This part is one side wall of a short outdoor trunk that carries busbars between a transformer and a switchgear cabinet. The datum is its outer, lower, front corner: x runs back, y inward, z up, in mm.

- At x = 400 it joins the cabinet's upright steel wall.
- At z = 160 it meets the floor of a second cabinet and carries about 450 N of its weight.
- A trunk floor with a side flange 28 high joins its inner face along the bottom, from x = 125 back. The flange has a slot 8 wide, to be matched in the web, with its end centres at x = 288 and 306, z = 16.
- A removable hood lays a flange 32 wide on its front, held by one M6 screw at y = 14, z = 62. Only the outside can be reached.
- A sliding skirt plate runs inside, from x = 3 to 125, with its outer face at y = 3. It rises to z = 42.
- No ball of 12.5 mm may enter. Rain and frost, -45 to +40 °C.
- 400 a year.

A shallow channel does all the joining: a web 400 × 160 mm with a 32 mm flange turned inward at each end. The rear flange gives a flat seat for welding to the cabinet wall. The front one matches the hood's flange.

DC01 sheet 2 mm thick leaves 1 mm to the sliding skirt, at both the web and the front flange, and 0.6 mm in the bend between them. It welds readily to cabinets of similar sheet. The two bends also stiffen the web's ends under the cabinet above.

The hood screw can't have a loose nut behind it, so the front flange has an 8.7 mm hole for a pressed-in M6 nut. The web also has three slots. They are 8 mm wide, which keeps out the 12.5 mm ball.

The outline is laser-cut and bent twice. It is powder-coated after welding, with the screw's seat masked so that the hood is earthed through it.

The model, in OpenSCAD:

```openscad
// Near trunk side.
// The places below are in the whole product's coordinates. The finished model has its origin on the trunk's middle,
// 380 mm inward of the brief's datum: the web's outer face is at y = -380. x and z are as in the brief.

$fn = 96;

CLINCH_HOLE = 8.7;  // for M6
SHEET = 2;
HV_X = 380;
HV_DEPTH = 400;
HV_Z = 1190;
LV_X = HV_X + HV_DEPTH;
HOOD_Y = 70;
HOOD_W = 700;
HOOD_FLANGE = 30;
HOOD_SIDE_SCREW = [HOOD_Y - 366, 1092];  // y, z
TRUNK_Z = 1030;
TRUNK_FLANGE = 32;
TRUNK_HALF = HOOD_W / 2 + HOOD_FLANGE;
TRUNK_SLOTS = [[[512, 1158], [530, 1158]], [[690, 1158], [742, 1158]], [[668, 1046], [686, 1046]]];  // x, z of the end centres
SLIT_W = 8;
TRUNK_AT = [HV_X, HOOD_Y, TRUNK_Z];

y = HOOD_Y - TRUNK_HALF;
eps = 0.01;

// The section of a bent sheet channel, open towards +y; inside radii are one thickness.
module folded(width, flange, thickness) {
    module core()
        translate([2 * thickness, 2 * thickness])
            square([width - 4 * thickness, flange]);

    intersection() {
        square([width, flange]);
        difference() {
            offset(r = 2 * thickness) core();
            offset(r = thickness) core();
        }
    }
}

module slot(ends, width)
    hull()
        for (end = ends)
            translate(end) circle(d = width);

translate(-TRUNK_AT)
difference() {
    translate([HV_X, y, TRUNK_Z])
        linear_extrude(HV_Z - TRUNK_Z)
            folded(LV_X - HV_X, TRUNK_FLANGE, SHEET);

    translate([0, y + SHEET + eps, 0])
        rotate([90, 0, 0])
            linear_extrude(SHEET + 2 * eps)
                for (ends = TRUNK_SLOTS)
                    slot(ends, SLIT_W);

    translate([HV_X - eps, HOOD_SIDE_SCREW[0], HOOD_SIDE_SCREW[1]])
        rotate([0, 90, 0])
            cylinder(d = CLINCH_HOLE, h = SHEET + 2 * eps);
}
```
